Eight pistons enter a pipetting head's cylinder block through O-rings, each kept on its seat by a small spring. This part holds all eight springs down.

Datum: middle of the piston row on the block's top face; the row runs along Y, Z up.

- Pistons: 3 mm across, pitch 9 mm, sliding up and down. They must not be touched.
- Springs: 5.2 mm outside, 4.2 mm inside, around each piston. Their upper ends are to be held at Z 0; each pushes up with 5 N.
- Block: 78 mm long in Y, with M3 threads at X -5.5, Y 0 and ±27.
- Room: X from -10 (a plate) to 5.5 (rods and a moving nut). Screw heads on the moving piston drive come down to Z 3.8 right above the three threads.
- It comes off when the seals are changed.
- Wiped with 70% ethanol; one per machine, 100 machines a year.

Eight springs push up with 40 N in all, and there is under 4 mm of height above the block. A flat strip fits: 14 x 76 mm, laser cut from 1.5 mm stainless 304 and tumbled. It needs no coating against ethanol, and with the pistons out, three screws release all eight seals.

The piston holes are 4 mm. That leaves 0.5 mm around each piston, yet stays smaller than the spring's 4.2 mm inside, so the whole end coil has metal above it.

Thickness is a balance. Under low button heads, 1.65 mm high, the stack reaches Z 3.15 and clears the heads that come down from above by about 0.7 mm. Strength is ample: midway between two screws the moment is 7.5 x 13.5 - 5 x 9 = 56 N·mm, just where a piston hole leaves 10 mm of width. That gives 56 / (10 x 1.5² / 6) = 15 MPa.

The strip lies off centre, from X -9.5 to 4.5, to take in the screws on one side and stay clear of the rods on the other.

The part in FreeCAD (millimetres):

```python
"""Seal plate. Plain, it holds the seals' springs down; as a comb, it clamps the pistons' heads in the drive bar."""

import FreeCAD as App
import Part
from FreeCAD import Vector

CLEAR = {2.5: 2.9, 3: 3.4, 4: 4.5, 5: 5.5, 6: 6.6}  # ISO 273 clearance holes


def grid(firsts, seconds):
    return [(a, b) for a in firsts for b in seconds]


def row(middle, pitch, count):
    return [middle + pitch * (k - (count - 1) / 2) for k in range(count)]


THIN = 1.5
WELL_PITCH = 9
CHANNELS = grid([0], row(0, WELL_PITCH, 8))
PISTON_D = 3
PISTON_NECK = 2
KEEPER_SCREWS = grid([-5.5], (-27, 0, 27))
comb = False

plate = Part.makeBox(14, 76, THIN, Vector(-2.5 - 14 / 2, -76 / 2, 0))
corners = [e for e in plate.Edges if e.BoundBox.ZLength > THIN / 2]
plate = plate.makeFillet(2, corners)

cuts = [Part.makeCylinder(CLEAR[3] / 2, THIN, Vector(x, y, 0)) for x, y in KEEPER_SCREWS]
for x, y in CHANNELS:
    if comb:
        width = PISTON_NECK + 0.2
        end = Part.makeCylinder(width / 2, THIN, Vector(x, y, 0))
        slot = Part.makeBox(8, width, THIN, Vector(x, y - width / 2, 0))
        cuts.append(end.fuse(slot).removeSplitter())
    else:
        cuts.append(Part.makeCylinder(PISTON_D / 2 + 0.5, THIN, Vector(x, y, 0)))

result = plate.cut(cuts)
Part.show(result)
```
